The turning shell of a drone's outrunner motor joins its magnets to the shaft and drives the propeller. Measure heights from the motor's mounting face.

- The shaft is 5 mm, with a collar whose top is at 20.6 mm. The propeller's 14.5 mm hub sits at 24.6 mm.
- A steel ring, 37.06 mm outside, 33.9 mm inside and 11.3 mm high, stands from 6 to 17.3 mm.
- Inside it are 14 magnets, each 18° wide, 1.2 mm thick and 11 mm high. Their tops are at 18.3 mm, and they need even spacing.
- The stator is 31 mm across, and its windings reach 19.5 mm. Leads pass beneath, up to 4.5 mm.
- Torque peaks at 0.58 N m. Speed is 14,500 rpm with the propeller, and 22,700 without it on a full pack.
- Air must reach the windings, and every gram counts.

Yearly need: 8,000.

At 22,700 rpm the ring seat and shaft bore must run true, so both are turned in one chucking. The material is 7075-T6 aluminium, for strength at low mass.

The skirt is 38.7 mm across and only 0.8 mm thick round the ring. Spin throws each 0.5 g magnet outward with about 46 N, which presses it onto the steel ring and does not pull on the glue.

Above the ring, 14 milled pockets, 1 mm deep, space the magnets and stop them endwise. The ceiling clears the windings by 1.1 mm. The 4.98 mm bore is a press fit on the shaft.

Six windows let air through and leave spokes 2.2 mm wide, set 3 mm off the radius. Peak torque puts 5.9 N on each. At the spoke's root that is 5.9 x 7.8 / (3.1 x 2.2²/6), or about 18 MPa.

CAD program (build123d, mm):

```python
"""Rotor bell. With its ring, magnets and shaft it is balanced to G6.3, by compound under the spokes."""

import math
from build123d import *

BELL_D = 38.7
MOTOR_H = 24.6
BELL_Z, SKIRT_TOP, BELL_CHAMFER = 5.2, 19.2, (17.6, 21.7)
SEAT_D, CEILING_Z = 14, 20.6
RING_OD = 37.1
RING_Z = 6
RING_H = 11.3
POLES = 14
MAGNET_ARC = 18
COMB_Z, COMB_R, COMB_H, COMB_PLAY, COMB_CORNER = RING_Z + RING_H, 16.1, 1, 0.05, 1.3  # the pockets that space and stop the magnets
BELL_BORE = 4.98
WINDOWS, WINDOW_R, WINDOW_Z = 6, (8.5, 17.4), 19
SPOKE_W, SPOKE_OFFSET = 2.2, 3


def outline(corners):
    """A face through corners (u, v) or (u, v, radius)."""
    if sum(a[0] * b[1] - a[1] * b[0] for a, b in zip(corners, [*corners[1:], corners[0]])) < 0:
        corners = corners[::-1]
    points, ends, edges = [Vector(c[0], c[1]) for c in corners], [], []
    for k, corner in enumerate(corners):
        p, r = points[k], corner[2] if len(corner) > 2 else 0
        a, b = (points[k - 1] - p).normalized(), (points[(k + 1) % len(points)] - p).normalized()
        half = math.acos(max(-1, min(1, a.dot(b)))) / 2
        back = r / math.tan(half)
        ends.append((p + a * back, p + (a + b).normalized() * (r / math.sin(half) - r) if r else None, p + b * back))
    for k, (start, middle, end) in enumerate(ends):
        if middle is not None:
            edges.append(Edge.make_three_point_arc(start, middle, end))
        edges.append(Edge.make_line(end, ends[(k + 1) % len(ends)][0]))
    return Face(Wire(edges))


def spun(profile):
    """A solid of revolution about z from corners (r, z)."""
    return Solid.revolve(Plane.XZ * outline(profile), 360, Axis.Z)


LEAD_IN = 0.3
BELL_OUTSIDE = [(SEAT_D / 2, MOTOR_H), (SEAT_D / 2, MOTOR_H - 0.6), BELL_CHAMFER, (BELL_D / 2, SKIRT_TOP), (BELL_D / 2, BELL_Z)]
BELL_INSIDE = [(RING_OD / 2 + LEAD_IN, BELL_Z), (RING_OD / 2, BELL_Z + LEAD_IN), (RING_OD / 2, COMB_Z), (COMB_R, COMB_Z), (COMB_R, CEILING_Z - 0.8),
               (COMB_R - 0.8, CEILING_Z), (BELL_BORE / 2 + LEAD_IN, CEILING_Z), (BELL_BORE / 2, CEILING_Z + LEAD_IN)]


def bell_windows():
    """The openings between the bell's swept spokes."""
    with BuildSketch() as windows:
        Circle(WINDOW_R[1])
        Circle(WINDOW_R[0], mode=Mode.SUBTRACT)
        with PolarLocations(0, WINDOWS), Locations((BELL_D / 3, SPOKE_OFFSET)):
            Rectangle(BELL_D / 2, SPOKE_W, mode=Mode.SUBTRACT)
        fillet(windows.vertices(), 1.7)
    return windows.sketch


def magnet_pocket():
    """One gap of the comb, on +x. It runs on over the flux ring, so that its round corners clear the magnet's square ones."""
    slope, inner, outer = math.tan(math.radians(MAGNET_ARC / 2)), COMB_R - 2.5, RING_OD / 2 - 0.3
    return outline([(x, way * (x * slope + COMB_PLAY), COMB_CORNER) for x, way in ((inner, -1), (outer, -1), (outer, 1), (inner, 1))])


with BuildPart() as part:
    add(spun([*BELL_OUTSIDE, *BELL_INSIDE, (BELL_BORE / 2, MOTOR_H)]))
    with BuildSketch(Plane.XY.offset(COMB_Z)), PolarLocations(0, POLES):
        add(magnet_pocket())
    extrude(amount=COMB_H, mode=Mode.SUBTRACT)
    extrude(Pos(0, 0, WINDOW_Z) * bell_windows(), amount=10, mode=Mode.SUBTRACT)

result = part.part
```
